Each front leg of our forklift holds a load wheel between two upright plates, 104 mm apart. Please design the inboard one. Distances run forward from the front bulkhead's front face, heights from the floor.

The wheel's fixed pin is 40 mm in diameter, 225 mm forward and 110 mm high. Its end fills the plate's thickness and has an 11 mm cross hole, fore and aft, for locking. The pin can't be drawn out sideways: the mast's rail is 13 mm inboard, and a skirt at most 26 mm outside the leg. The bulkhead reaches down to 40 mm. A 20 mm toe plate meets your inboard face from 0 to 250 mm forward, 40 to 60 mm high. Pallets pass 355 mm forward.

The wheel carries up to 20.5 kN, half of it on this plate. We need 120 a year.

Since the pin can't move sideways, wheel and pin must come up from below. I give the plate a slot, 40.4 mm wide and open at the bottom, whose round end sits on the axle. The truck's weight then keeps the pin seated.

The plate is laser-cut from 20 mm S355 and welded to the bulkhead and toe plate. The pin bears with 10.3 kN on 40 x 20 mm, or 13 MPa. At the bulkhead the plate is 290 mm high; 10.3 kN at 225 mm bends it there with about 8 MPa. From there its top slopes down to the tip, 285 mm forward.

An 11 mm hole is drilled 24 mm deep into the front edge at axle height and goes on as an M10 thread to the slot. A screw through it enters the pin's cross hole and keeps the pin from dropping or turning.

CAD program (FreeCAD, mm):

```python
"""Inner leg plate. +y is forward, with the front bulkhead's front face at y = 575; z = 0 is the floor."""

import FreeCAD as App
import Part
from FreeCAD import Vector

CLEAR = {3: 3.4, 4: 4.5, 5: 5.5, 6: 6.6, 8: 9, 10: 11, 12: 13.5, 16: 17.5}
AFT = Vector(0, -1, 0)
GROUND = 40
NOSE = 575
LEG_T = 20
AXLE_Y = 800
LOAD_WHEEL_D = 220
PIN_D = 40
AXLE_Z = LOAD_WHEEL_D / 2
LEG_TIP = AXLE_Y + 60


def round_corners(shape, radius, *corners):
    """Fillet the edges that run along x through corners (y, z)."""
    middles = [Vector(LEG_T / 2, y, z) for y, z in corners]
    edges = [e for e in shape.Edges if any((e.CenterOfMass - m).Length < 1e-4 for m in middles)]
    return shape.makeFillet(radius, edges)


def drill(shape, d, places, way, depth):
    return shape.cut([Part.makeCylinder(d / 2, depth, p, way) for p in places])


def leg_plate():
    """The wheel's pin comes up into its slot and bears on the slot's end; a screw from the front edge enters the pin's cross hole."""
    r = PIN_D / 2 + 0.2
    side = Part.makePolygon([
        Vector(0, AXLE_Y + r, AXLE_Z),
        Vector(0, AXLE_Y + r, GROUND),
        Vector(0, LEG_TIP, GROUND),
        Vector(0, LEG_TIP, AXLE_Z + 75),
        Vector(0, NOSE, 330),
        Vector(0, NOSE, GROUND),
        Vector(0, AXLE_Y - r, GROUND),
        Vector(0, AXLE_Y - r, AXLE_Z),
    ])
    slot_end = Part.Arc(
        Vector(0, AXLE_Y - r, AXLE_Z),
        Vector(0, AXLE_Y, AXLE_Z + r),
        Vector(0, AXLE_Y + r, AXLE_Z),
    ).toShape()
    plate = Part.Face(Part.Wire(side.Edges + [slot_end])).extrude(Vector(LEG_T, 0, 0))

    plate = round_corners(plate, 3, (AXLE_Y - r, GROUND), (AXLE_Y + r, GROUND))
    plate = round_corners(plate, 25, (LEG_TIP, GROUND))
    plate = round_corners(plate, 40, (LEG_TIP, AXLE_Z + 75))

    screw = Vector(LEG_T / 2, LEG_TIP, AXLE_Z)
    plate = drill(plate, CLEAR[10], [screw], AFT, 24)
    plate = drill(plate, 10, [screw], AFT, LEG_TIP - AXLE_Y)
    return plate.removeSplitter()


result = leg_plate()
Part.show(result)
```
